Close the top of a lifting arm's head against dust, so that a fitter can open it to reach the slip ring inside. All heights are from the head's top edge.

- The head is a tube 245 mm outside. Just inside its mouth are four M6 threads on a 211 mm circle, the first at 45° to the arm.
- A slip ring 80 mm across stands on the axis and ends 16 mm below the edge.
- A moving steel rope crosses overhead, its underside 38 mm above the edge.
- 230 V wiring lies below, so a metal cover needs its own earth point: an M4 screw from below, 65 mm from the axis toward the arm.
- No load but its own weight. 120 a year.

Nothing here calls for a formed part: there is room above and below a flat disc. It is laser-cut from 6 mm S235, tumbled and painted.

The disc is 245 mm across, flush with the tube, so it covers the whole edge. Four 6.6 mm holes match the threads. The earth screw sets the thickness. With 6 mm of plate, an M4 thread cut straight into it is 1.5 diameters long, and needs no nut on the outside. At 65 mm from the axis the screw and its lug hang beside the slip ring, which ends at 40 mm.

With button-head screws 3.3 mm high on top, 29 mm remains below the rope.

The part in CadQuery (millimetres):

```python
"""Head lid."""

from math import cos, radians, sin
import cadquery as cq

CLEAR = {3: 3.4, 4: 4.5, 5: 5.5, 6: 6.6, 8: 9, 12: 13, 16: 17.5, 20: 22}  # ISO 273 clearance holes


def polar(radius, angle):
    return radius * cos(radians(angle)), radius * sin(radians(angle))


def circle_of(diameter, count, first=0):
    return [polar(diameter / 2, first + k * 360 / count) for k in range(count)]


HEAD_D = 245
LID_T = 6
LID_SCREWS = circle_of(211, 4, 45)
LID_STUD = (65, 0)

result = (
    cq.Workplane("XY")
    .circle(HEAD_D / 2)
    .extrude(LID_T)
    .cut(cq.Workplane("XY").pushPoints(LID_SCREWS).circle(CLEAR[6] / 2).extrude(LID_T))
    .cut(cq.Workplane("XY").center(*LID_STUD).circle(4 / 2).extrude(LID_T))
)
```
